A weatherproof front cover is wanted for the deck of a glazing robot, 30 a year, with little money for tooling. Measured forward from its rear joint, the deck is 1,084 mm wide to 920 mm, then narrows to a 472 mm nose at 1,150; at the joint it must match side covers that lean in 3 degrees, turn inward 495 mm above the deck and reach a flat roof 800 mm wide at 651. A tower 173 mm wide and a 102 mm cylinder that rocks fore and aft come up through the roof, the cylinder as far as 380 mm forward; a rib 15 mm ahead of the joint takes M6 screws at heights of 100 and 400 mm on each side and 260 mm out on the roof, through a steel strap that covers the joint.

The nose slopes in several directions at once, which in sheet metal means many welded seams. Injection moulding something over a metre long can't be paid for by 30 a year. Vacuum forming needs one male tool, so I use ABS with a 4 mm wall, painted because sunlight makes bare ABS brittle. The tool's surface, about 3.1 m², is 2.4 times the 1.3 m² on which it stands, so the sheet must start at about 10 mm; 4 mm sheet would thin to about 1.7. The 4 mm is a mean: the roof, which touches the tool first, stays thicker and the sides come out thinner.

The side covers' 3 degree lean continues round the whole plan and serves as draft. All creases are rounded, about 20 mm outside, so that the sheet draws over them without tearing. The inner face is flush with the side covers' inner faces, because both lie on the same rib; the thicker plastic therefore stands 0.6 mm proud outside where it is 4 mm thick.

After forming, a slot 190 mm wide is routed from the rear edge, 470 mm forward. It clears the tower by 8.5 mm a side and the cylinder by about 90 mm in front, with 60 mm corner radii against cracking. An open slot lets rain in, 90 mm ahead of the cylinder and 44 mm on each side of it, so a gaiter covers the whole 190 by 470 mm. It is sewn from rubber-coated fabric, which needs no mould, and pleated, because the cylinder rocks through about 160 mm where the gaiter is clamped round it. A U-shaped strip of 2 mm aluminium holds it round the slot's edge, with thirteen M5 screws, washers and nuts in 7 mm holes about 85 mm apart. The strip runs on to the joint, but its screws stop 65 mm short, clear of the rib. At the rear the gaiter is strapped round the 102 by 152 mm column in which the tower goes on above the roof. The eye on the cylinder's rod is too wide for the gaiter's neck, so the gaiter is split from the neck back to the column, and closed there by an overlapping flap with hook-and-loop tape. Six 8 mm holes leave the M6 screws 1 mm of play all round.

The model, in CadQuery:

```python
"""Hood, in the robot's frame: it faces -y, its rear joint lies at y = 290 and the deck's top at z = 784.7."""

import math
import cadquery as cq

COVER = 3.42
T13 = 12.7
DECK_Z = 772
FLOOR = DECK_Z + T13
COVER_HALF, NOSE_HALF, NOSE_Y, CHEEK_Y = 542, 236, -860, -630
LEAN = 3
COVER_R = 20
ROOF_Z, ROOF_HALF, SHOULDER = 1436, 400, (130, 175)
CROWN = [(-900, 838), (-490, 1238, 1750), (66, ROOF_Z, 780)]
HOOD_END, HOOD_T, HOOD_SLOT = 290, 4, (95, -180, 60)
GAITER_EDGE, GAITER_YS = 15, range(-95, 226, 80)  # its screws' distance from the slot's edge, and their places along the sides, clear of the rib
STRAP_YS = (275, 780)
STRAP_SCREW_ZS, STRAP_SCREW_X = (885, 1185), 260


def beside(path, distance):
    """The corners of an open path, moved to its left."""
    points = [cq.Vector(*p[:2]) for p in path]
    lefts = [cq.Vector(0, 0, 1).cross(b - a).normalized() for a, b in zip(points, points[1:])]
    return [(p + (a + b) * (distance / (1 + a.dot(b)))).toTuple()[:2] for p, a, b in zip(points, [lefts[0], *lefts], [*lefts, lefts[-1]])]


def both_sides(*half):
    """The corners of an outline that is symmetric about x = 0, from its right half."""
    return [*half, *((-c[0], *c[1:]) for c in reversed(half) if c[0])]


def arc_ends(before, corner, after, radius):
    """Where the arc that rounds a corner starts and ends."""
    here = cq.Vector(*corner)
    back, on = (cq.Vector(*before) - here).normalized(), (cq.Vector(*after) - here).normalized()
    run = radius / math.tan(math.acos(back.dot(on)) / 2)
    return (here + back * run).toTuple()[:2], (here + on * run).toTuple()[:2]


PLAN = [(0, NOSE_Y), (NOSE_HALF, NOSE_Y), (COVER_HALF, CHEEK_Y)]


def flank(z):
    """The point of the covers' leaning side at that height."""
    return (COVER_HALF - (z - FLOOR) * math.tan(math.radians(LEAN)), z)


def hood_form(inset, rear=HOOD_END + 80, foot=FLOOR - 30):
    """The hood as a solid: a plan with draft, under a crown whose shoulders slope away to each side."""
    slope = math.atan2(SHOULDER[1], SHOULDER[0])
    # the tool runs on past the hood, with draft
    plan = beside([*PLAN, (COVER_HALF, rear)], inset / math.cos(math.radians(LEAN)) - (FLOOR - foot) * math.tan(math.radians(LEAN)))
    crown = beside([*CROWN, (1000, ROOF_Z)], -inset)
    form = (
        cq.Workplane("XY", origin=(0, 0, foot))
        .polyline(both_sides(*plan[1:]))
        .close()
        .extrude(ROOF_Z + 20 - foot, taper=LEAN)
    )

    brow_start, brow_end = arc_ends(*crown[:3], CROWN[1][2] - inset)
    roof_start, roof_end = arc_ends(*crown[1:], CROWN[2][2] - inset)
    side = (
        cq.Workplane("YZ")
        .moveTo(*crown[0])
        .lineTo(*brow_start)
        .tangentArcPoint(brow_end, relative=False)
        .lineTo(*roof_start)
        .tangentArcPoint(roof_end, relative=False)
        .lineTo(*crown[3])
        .lineTo(1000, -900)
        .lineTo(crown[0][0], -900)
        .close()
        .val()
    )
    width = cq.Vector(COVER_HALF + 50, 0, 0)
    form = form.intersect(cq.Workplane(obj=cq.Solid.extrudeLinear(side.translate(width * -1), [], width * 2)))
    for s in (1, -1):
        fall = cq.Vector(s * SHOULDER[0], 0, -SHOULDER[1]).normalized() * 1700
        edge = cq.Vector(s * (ROOF_HALF - inset * math.tan(slope / 2)), 0, 0)
        form = form.intersect(cq.Workplane(obj=cq.Solid.extrudeLinear(side.translate(edge - fall), [], fall * 2)))

    def crease(e):
        """Every edge but those of the foot and the rear, and the seams across the crown where its arcs run into its flats."""
        middle = e.Center()
        if middle.z < foot + 1 or middle.y > HOOD_END:
            return False
        return middle.y < NOSE_Y + 50 or abs(e.startPoint().y - e.endPoint().y) > 0.01

    return form.edges().filter(crease).fillet(COVER_R - inset)


half, start, corner = HOOD_SLOT
hood = (
    hood_form(COVER - HOOD_T)
    .intersect(
        cq.Workplane("XY", origin=(-600, NOSE_Y - 10, FLOOR + 0.2))
        .box(1200, HOOD_END - NOSE_Y + 10, ROOF_Z + 10 - FLOOR - 0.2, centered=False)
    )
    .cut(hood_form(COVER))
)

slot = (
    cq.Workplane("XY", origin=(-half, start, ROOF_Z - 195))
    .box(2 * half, HOOD_END + 10 - start, 200, centered=False)
    .edges("|Z and <Y")
    .fillet(corner)
)
hood = hood.cut(slot)

# The screws of the strap: where they bear, and which way they face
lean = math.radians(LEAN)
strap_screws = [(cq.Vector(s * STRAP_SCREW_X, STRAP_YS[0], ROOF_Z), cq.Vector(0, 0, 1)) for s in (1, -1)]
for s in (1, -1):
    for z in STRAP_SCREW_ZS:
        strap_screws.append((cq.Vector(s * flank(z)[0], STRAP_YS[0], z), cq.Vector(s * math.cos(lean), 0, math.sin(lean))))
for point, axis in strap_screws:
    hood = hood.cut(cq.Workplane(obj=cq.Solid.makeCylinder(8 / 2, 15, point - axis * 10, axis)))

# Round the slot, for the M5 screws of the gaiter's clamp strip
diagonal = (corner + GAITER_EDGE) * math.sqrt(0.5)
gaiter_screws = both_sides(
    (0, start - GAITER_EDGE),
    (half - corner + diagonal, start + corner - diagonal),
    *[(half + GAITER_EDGE, y) for y in GAITER_YS],
)
hood = hood.cut(
    cq.Workplane("XY", origin=(0, 0, ROOF_Z - 195))
    .pushPoints(gaiter_screws)
    .circle(7 / 2)
    .extrude(200)
)

result = hood
```
